Job: turn the pump's foreline from vertical to horizontal, and hold it on the host's support pin.

All sizes run from the point where the two pipe axes meet. The riser, a 20 × 1.5 mm tube, comes from below and ends 24.6 mm short of it. The outlet tube, the same size, starts 23.5 mm out. A 1 mm baffle disc of 20 mm lies on the end of each tube, inside this part. The support pin is 8 mm thick and runs square to both pipes, 15.2 mm out towards the outlet and 18.8 mm down. Allow 35 N on it.

The pump's barrel is lifted past the back for service, so stay within 15 mm on that side. There is vacuum inside, and condensed oil must drain into the riser. Joints must be helium tight. Yearly need: 400.

The pin decides the size of this block. It has to pass beside the riser's bore without breaking into the vacuum, so the block reaches 25.5 mm out and 26.6 mm down from the datum. The 9 mm pin hole then keeps 2.2 mm of metal to the 17 mm bore. A countersink on one side leads the pin in. At 35 N the hole is hardly loaded.

I saw the block from 25.4 × 38.1 mm bar in 304L, for welding, and mill the rest. The back stands 14 mm from the datum, inside the 15 mm allowed, with 4 mm of wall behind the level bore.

The sockets are 20.3 mm wide and 3 mm deep: 2 mm for the tube and 1 mm for the baffle on its end. Bores and tubes are equal inside, so oil finds no step on its way down.

CAD program (CadQuery, mm):

```python
"""Upper block."""

import cadquery as cq

THIN = 1
PIPE_PLAY = 0.3
PIPE_D, PIPE_WALL, BLOCK = 20, 1.5, 25.4
HEAD_W, HEAD_H, HEAD_BACK, HEAD_OVER = 39.5, 38.1, 14, 11.5  # upper block, from where its bores meet
CROSS_D, CROSS_SINK, CROSS_AT = 9, 12, (15.2, -18.8)
SOCKET = 2
PIPE_BORE = PIPE_D - 2 * PIPE_WALL


def pipe_way(plane, face, socket, past):
    """A flat-ended bore from a block's face to past the other bore's axis, with a socket for the tube."""
    bore = cq.Workplane(plane).workplane(offset=-past).circle(PIPE_BORE / 2).extrude(face + past)
    seat = (
        cq.Workplane(plane)
        .workplane(offset=face - socket)
        .circle((PIPE_D + PIPE_PLAY) / 2)
        .extrude(socket)
    )
    return bore.union(seat)


result = (
    cq.Workplane("XY", origin=(-HEAD_BACK, 0, HEAD_OVER - HEAD_H))
    .box(HEAD_W, BLOCK, HEAD_H, centered=(False, True, False))
    .cut(pipe_way("YZ", HEAD_W - HEAD_BACK, SOCKET + THIN, PIPE_D / 2))
    .cut(pipe_way("YX", HEAD_H - HEAD_OVER, SOCKET + THIN, 0))
    .copyWorkplane(cq.Workplane("XZ", origin=(0, -BLOCK / 2, 0)))
    .pushPoints([CROSS_AT])
    .cskHole(CROSS_D, CROSS_SINK, 90)
)
```
